- Carries one soft tyre of a toy kart. Wheels run in pairs at each corner, eight a kart: 1,600,000 a year.
- Datum: the wheel's middle plane on its axle.
- Axle: a cross axle 4.7 mm across, ribs 1.8 mm thick. It turns with the hub. The hub is pushed on by hand, holds by friction alone and also keeps the axle in its bearing.
- The twin wheel's middle plane is 8.0 mm away, and the two must not rub.
- Tyre: inside it has a bead 5.6 mm wide with a 14.0 mm bore. On both sides of the bead it steps out to 17.4 mm. It is pulled on by hand and must not creep off.
- Load: 7 N on one wheel when a hand leans on the kart.
- Hard, dusty floors.

Two flanges with a seat between them hold the tyre. The seat is 14.4 mm across, so the 14.0 mm bead is stretched 3% and grips. The flanges are 17.4 mm across and 1.1 thick, and stand 1.5 mm above the seat on both sides of the bead. Overall width is 7.8 mm, which leaves 0.2 to the twin.

In the middle is a 7.2 mm boss with the cross hole, which pinches two opposite rib tips by 0.05 mm. A boss tied all round to the stiff rim could not give way, so two curved windows of 120 degrees and a 1 mm slit free it to spring. I estimate 12 N to push the hub along its axle, to be tested. The mouths of the hole flare to lead the axle in.

ABS, injection moulded. Two jaws form the tyre's seat between the flanges, fixed pins core the middle, and the volume calls for eight cavities.

The model, in CadQuery:

```python
"""Hub."""

import math
import cadquery as cq

PITCH, GAP = 8, 0.2
UNIT = PITCH - GAP
HOLE = 4.8
AXLE, RIB = 4.7, 1.8  # 0.05 under the standard across the tips, for a moulded running fit
GRIP, SLACK = 0.05, 0.02  # a cross hole pinches two opposite rib tips and clears the flanks, so that its ring springs oval
LEAD_IN = 0.2
FLANGE_H = 1.1
SLIT = 1
HUB, HUB_BORE, BOSS, WINDOW_ANGLE = 17.4, 11.6, 7.2, 120
HUB_SEAT = 14.4
SIDES = (-1, 1)  # the two ends of the bore, along z


def turned(*outline):
    """A body of revolution about z, from its corners (radius, z)."""
    return cq.Workplane("XZ").polyline(outline).close().revolve(360, (0, 0, 0), (0, 1, 0))


def mirrored(*half):
    """A body of revolution that is alike on both sides of z = 0, from the corners of its upper half."""
    return turned(*[(r, -z) for r, z in half[::-1] if z], *half)


def curved_slot(z, width):
    """A slot along an arc about z, centred on +y."""
    middle = (HUB_BORE + BOSS) / 4
    inner, outer = middle - width / 2, middle + width / 2
    x, y = math.sin(math.radians(WINDOW_ANGLE / 2)), math.cos(math.radians(WINDOW_ANGLE / 2))
    return (
        cq.Workplane(origin=(0, 0, z))
        .moveTo(outer * x, outer * y)
        .threePointArc((0, outer), (-outer * x, outer * y))
        .tangentArcPoint((-inner * x, inner * y), relative=False)
        .threePointArc((0, inner), (inner * x, inner * y))
        .tangentArcPoint((outer * x, outer * y), relative=False)
        .close()
    )


def bore(z, grow=0):
    """A slit and a cross hole, tight on the tips of the ribs along y, and free of those along x."""
    slit, end = SLIT / 2 + grow, (BOSS + 1) / 2 + grow
    flank = (RIB + SLACK) / 2 + grow
    free, tight = HOLE / 2 + grow, (AXLE - GRIP) / 2 + grow
    corner = (RIB + SLACK) / 2 + 0.5  # centre of the round inside corners
    mid = corner - (0.5 - grow) * math.sqrt(0.5)
    tip = math.sqrt(free**2 - flank**2)

    def on_tip(x):
        return x, math.sqrt(tight**2 - x**2)

    section = cq.Workplane(origin=(0, 0, z)).moveTo(tip, -flank)
    for k in (1, -1):  # the second half is the first, turned half round

        def at(x, y):
            return k * x, k * y

        x, y = on_tip((slit + flank) / 2)
        section = (
            section.threePointArc(at(free, 0), at(tip, flank))
            .lineTo(*at(corner, flank))
            .threePointArc(at(mid, mid), at(flank, corner))
            .lineTo(*at(*on_tip(flank)))
            .threePointArc(at(x, y), at(*on_tip(slit)))
            .lineTo(*at(slit, end))
            .lineTo(*at(-slit, end))
            .lineTo(*at(-slit, on_tip(slit)[1]))
            .threePointArc(at(-x, y), at(-flank, on_tip(flank)[1]))
            .lineTo(*at(-flank, corner))
            .threePointArc(at(-mid, mid), at(-corner, flank))
            .lineTo(*at(-tip, flank))
        )
    return section.close()


w = UNIT / 2
half = [(HUB_SEAT / 2, w - FLANGE_H), (HUB / 2, w - FLANGE_H), (HUB / 2, w - LEAD_IN), (HUB / 2 - LEAD_IN, w),
        (HUB_BORE / 2, w), (HUB_BORE / 2 - 0.05, w - 1), (BOSS / 2 + 0.05, w - 1), (BOSS / 2, w), (0, w)]
hub = mirrored(*half)

# two curved windows and a slit let the boss spring
slots = [curved_slot(z, (HUB_BORE - BOSS) / 2 - (0.2 if z else 0.4)).val() for z in (-w, 0, w)]
window = cq.Workplane(obj=cq.Solid.makeLoft(slots, True))
hub = hub.cut(window).cut(window.rotate((0, 0, 0), (0, 0, 1), 180))

hub = hub.cut(bore(0).extrude(w - 1, both=True))
for side in SIDES:  # flared mouths lead the axle in, and let the core pins draw
    ends = [bore(side * (w - 1)).val(), bore(side * w, math.tan(math.radians(5))).val()]
    hub = hub.cut(cq.Workplane(obj=cq.Solid.makeLoft(ends, True)))

result = hub
```
